Multiply a short stem stroke into the long travel of a vacuum valve's gate. The lever turns through 80° on a fixed 6 mm pivot pin, in a fork with a slot 9 mm wide.

Take the pivot as datum and the line to the far pin as the lever's axis. The far pin, 6 mm, is 132 mm out and drives the gate through a pair of links. The stem's links hold another 6 mm pin, 40 mm from the pivot and 25° above the axis. Both pairs of links have 9 mm between them.

Fully open, the axis points 22° above level, and the bonnet is 60.2 mm above the pivot. The body's side is 146 mm from the pivot.

With the gate jammed, a full hand pull puts 5.5 kN on the stem; we estimate 1.75 kN across the lever at its far pin. It must not yield. It works dry at 1e-10 mbar and is baked at 250 °C. We need 600 a year.

A jam bends this lever most at the stem's pin, so that is where it is deepest. It is a flat triangle of 316L, 8 mm thick, laser-cut. The three pivots are drilled and reamed in a jig, because their spacing sets the gate's travel.

**Outline.** It runs 8 mm outside the lines between the pins. That makes it 33 mm deep at the stem's pin and 16 mm at the far pin, where there is little bending.

**Strength.** At the stem's pin the moment is 1.75 kN x 96 mm = 168 Nm. The section left beside the hole has a modulus of about 1,060 mm³, so the stress is near 160 MPa. Cold 316L yields at 170 MPa or more, so the lever holds, with little to spare. At 250 °C it yields near 125 MPa, and a full pull on a jammed gate would bend the lever. So in 316L the lever misses the brief. It must be cut from 17-4PH aged to H1150 instead, which still yields above 500 MPa at 250 °C, three times the stress; its shape can stay.

**Room.** When open, the far pin stands 49.5 mm above the pivot. With 8 mm round it, 2.7 mm stays free under the bonnet. At the side, 6 mm is left. The thickness leaves 0.5 mm on each face in fork and links.

The model, in build123d:

```python
"""Lever. Deepest at the knee, where it is bent most."""

from math import cos, radians, sin
from build123d import *

CARRIAGE_T = 8
LEVER_L = 132
KNEE_L = 40
KNEE_ANGLE = 25
LEVER_R = 8
PIN_D = 6
LEVER_HOLES = [(0, 0), (-KNEE_L * cos(radians(KNEE_ANGLE)), KNEE_L * sin(radians(KNEE_ANGLE))), (-LEVER_L, 0)]

with BuildPart() as lever:
    with BuildSketch():
        Polygon(*LEVER_HOLES, align=None)
        offset(amount=LEVER_R)
        with Locations(*LEVER_HOLES):
            Circle(PIN_D / 2, mode=Mode.SUBTRACT)
    extrude(amount=CARRIAGE_T)

result = lever.part
```
